Upright of a titration stand, fixed in a stirrer's steel foot plate. Zero is the plate's upper face.

- The plate is 10 mm thick and tapped M8 right through.
- The stirrer's cover surrounds the rod from 22 to 33 mm, with a hole of 10.2 mm.
- A sensor clamp with a 10.1 mm bore slides along it and grips it with a sprung shoe. The clamp's top must be usable up to 350 mm.
- The sensors weigh 3 N and hang up to 107 mm in front of the axis. Their tips should not visibly sag.
- Users take the clamp off over the top.
- Wet bench with acids; 1,500 a year.

The clamp's bore asks for 10 mm, and bright stainless bar comes straight and smooth enough to slide on as it is. The work is limited to the two ends.

The load is a moment of 3 × 107 = 321 N mm. With the clamp at 350 mm the rod bends by 321 × 350² / (2 × 193,000 × 491) = 0.21 mm, which nobody sees.

The rod stands 358 mm above the plate, 8 mm more than the clamp needs. A 1 mm chamfer at the top leads the clamp on.

The foot is M8 and 12 mm long, so it reaches right through the plate, with 8 mm of thread engaged. Its last 2 mm under the shoulder are relieved to 6.2 mm, so the 10 mm shoulder seats flat on the plate and sets the rod upright. The relief is the weakest section, and the sensors put only 14 MPa on it.

The model, in CadQuery:

```python
"""Stand rod."""

import cadquery as cq

STAND_D, STAND_L, STAND_THREAD, STAND_THREAD_L = 10, 370, 8, 12


def solid_of(profile):
    """A profile of (diameter, z) revolved about Z."""
    points = [(0, profile[0][1]), *profile, (0, profile[-1][1])]
    return (
        cq.Workplane("XZ")
        .polyline([(d / 2, z) for d, z in points])
        .close()
        .revolve(360, (0, 0), (0, 1))
    )


def stand_rod_profile():
    top, root = STAND_L - STAND_THREAD_L, STAND_THREAD - 1.8
    return [
        (root, -STAND_THREAD_L),
        (STAND_THREAD, 0.9 - STAND_THREAD_L),
        (STAND_THREAD, -2),
        (root, -2),
        (root, 0),
        (STAND_D, 0),
        (STAND_D, top - 1),
        (STAND_D - 2, top),
    ]


result = solid_of(stand_rod_profile())
```
